A suction gripper hangs beside a robot's tool axis, and this block links it to the adapter on the tool flange. The datum is the centre of the flange face, with depths z counted away from the robot.

- The adapter is 63 mm across and 16 mm thick, with a flat at y = 29. Two M5 × 20 screws come through it at (±6, 22), 9.5 mm past its far face.
- The gripper's neck stands at (0, 45). It ends in a tongue 30 mm wide in y and 24 mm high, from x = −2 to 8, whose shoulder is at z = 41. Its top corners are bevelled by 3 mm. Two M6 × 20 screws pass through the tongue in x, at z = 23.5 and 35.
- Gripper and carton weigh 152 N, centred 42 mm to one side of the neck.
- A hard stop of the last axis twists with up to 81 N m about z.
- 800 a year.

The block stands beside the adapter and steps under it, so the M5 screws come straight down into it. The step's face bears on the adapter's flat over 24 mm. That matters in a hard stop, because the screws are only 12 mm apart. Pivoting on the edge of the flat, the far screw takes at most 81 / 0.018 = 4.5 kN in shear, about 320 MPa. A strong M5 bears that, but on friction alone the joint would shift first. Drawn to 7 kN each, with a friction of 0.2, the two screws hold only 1.4 kN × (19.3 + 9.2) mm = 40 N m about that edge, half of the 81. The gripper would then turn by about 0.7° before the screws bear in the adapter's 5.5 mm holes. So each M5 has a steel sleeve round it, 8 mm outside, 5.5 mm inside and 7.5 mm long, half in the block and half in the adapter. It has only a few hundredths of a millimetre of play, and would bear even the whole 4.5 kN, at about 170 MPa in shear. The block's bores for the sleeves are 8 H7 and 4 mm deep, cut in one set-up with the step's face. The adapter's designer is asked for the same two bores in the adapter's far face, cut in one set-up with its flat. The block's bores leave the screws 5.5 mm of thread, which is enough for their 7 kN.

A pocket in the side takes the tongue with 0.5 mm of play around it. Behind it a 10 mm wall gives the M6 screws full thread, and the tongue is clamped flat against that wall. The pocket's corners have a 5 mm radius, so an ordinary cutter reaches its full depth. The tongue's bevels clear them by 0.25 mm.

The block is 24 × 64 × 40.5 mm, milled from 6061-T6 bar in three set-ups: top, underside and pocket side. It is then tumbled and anodised, with the sleeves' bores plugged to keep their size.

The flange's face is 63 mm across and reaches 2.5 mm past the adapter's flat, so it also covers the edge of the block's top. If that top were level with the adapter's, a step milled slightly too deep would hold the adapter off the flange. The top therefore lies 0.5 mm lower.

CAD program (CadQuery, mm):

```python
"""Neck block. Stands beside the adapter and reaches under it; the pocket in its side takes the neck's tongue.
z = 0 on the flange face and points toward the robot, so the brief's depths are negative here."""

import cadquery as cq

PITCH = {2: 0.4, 3: 0.5, 4: 0.7, 5: 0.8, 6: 1, 8: 1.25, 10: 1.5}
GRIPPER_AT = (42, 45, -148)
ADAPTER = 16
ADAPTER_FLAT = 29
BLOCK = 24
BLOCK_FROM = 12
BLOCK_TO = 76
BLOCK_HIGH = 41  # from the flange face to the underside
NECK_R = 15
TONGUE_HIGH = 24
TONGUE_X = -2

NECK_Y = GRIPPER_AT[1]
BLOCK_SCREWS = [(-6, 22), (6, 22)]
TONGUE_SCREWS_Z = (6, 17.5)
POCKET_PLAY = 0.5
POCKET_CORNER = 5
SLEEVE_BORE = (8, 4)  # 8 H7 and 4 deep, for the steel sleeve round each M5 screw
TOP_GAP = 0.5  # keeps the top clear of the flange face, which reaches past the adapter's flat


def neck_block_top_holes(piece):
    """A blind thread is drilled three pitches deeper."""
    screw, depth = 5, 11
    top = cq.Workplane("XY", origin=(0, 0, -ADAPTER))
    return (
        piece.copyWorkplane(top)
        .pushPoints(BLOCK_SCREWS)
        .cboreHole(screw, *SLEEVE_BORE, depth)
        .copyWorkplane(top)
        .pushPoints(BLOCK_SCREWS)
        .hole(screw - PITCH[screw], depth + 3 * PITCH[screw])
    )


def neck_block_side_holes(piece):
    return (
        piece.copyWorkplane(cq.Workplane("YZ", origin=(TONGUE_X, 0, 0)))
        .pushPoints([(NECK_Y, z - BLOCK_HIGH) for z in TONGUE_SCREWS_Z])
        .hole(6, BLOCK / 2 + TONGUE_X)
    )


piece = (
    cq.Workplane("XY", origin=(0, BLOCK_FROM, -BLOCK_HIGH))
    .box(BLOCK, BLOCK_TO - BLOCK_FROM, BLOCK_HIGH - TOP_GAP, centered=(True, False, False))
    .edges("|Z")
    .fillet(2)
)
adapter = cq.Workplane("XY", origin=(0, 0, -ADAPTER)).box(
    2 * BLOCK, ADAPTER_FLAT, ADAPTER, centered=(True, False, False)
)
pocket = (
    cq.Workplane("YZ", origin=(TONGUE_X, NECK_Y, -BLOCK_HIGH))
    .rect(2 * (NECK_R + POCKET_PLAY), 2 * (TONGUE_HIGH + POCKET_PLAY))
    .extrude(BLOCK)
    .edges("|X")
    .fillet(POCKET_CORNER)
)
piece = piece.cut(adapter).cut(pocket)
piece = neck_block_top_holes(piece)
piece = neck_block_side_holes(piece)

result = piece
```
